A control cabinet of 2 mm sheet in a dusty hall has two front doors, and this part closes one upright side of their opening and gives the door's seal something to press on. From the opening's middle, the cabinet wall's folded edge ends 520 mm out and the level frame bars above and below begin at 487 mm; the foam seal, 10 mm wide, lands 490 to 500 mm out and is squeezed from 6 to 4 mm against the cabinet's front plane. A 900 mm wide equipment panel must still pass through, and 40 are needed a year.

The seal keeps dust out only if its seat stays straight over nearly a metre. The cabinet's own 2 mm sheet would bow between the corners. A 6 mm flat is 27 times as stiff for its width, since stiffness goes with the cube of thickness.

A 30 × 6 mm bar of S235 fills the space from the wall's edge at 520 mm in to 490. The seal takes the inner 10 mm, and the other 20 keep it away from the weld. The opening stays 980 mm wide, so the panel passes.

The bar is sawn square to 974 mm, which just fits between the level bars, and is welded flush with the front plane. It has no holes, so the saw finishes it in two cuts.

The part in FreeCAD (millimetres):

```python
"""Cabinet jamb, upright along Z, its 30 mm width along X.

The origin is the middle of its lower end: 505 mm out from the opening's middle, 487 below it and 3 behind the front plane.
"""

import FreeCAD as App
import Part
from FreeCAD import Vector


def flat(w, h):
    return {"type": "rect", "w": w, "h": h}


CABINET = (470, 1100, 1204)
DOOR_FRAME = flat(30, 6)
APRON_H = 170
section = DOOR_FRAME
length = CABINET[2] - APRON_H - 2 * DOOR_FRAME["w"]

result = Part.makeBox(section["w"], section["h"], length, Vector(-section["w"] / 2, -section["h"] / 2, 0))
Part.show(result)
```
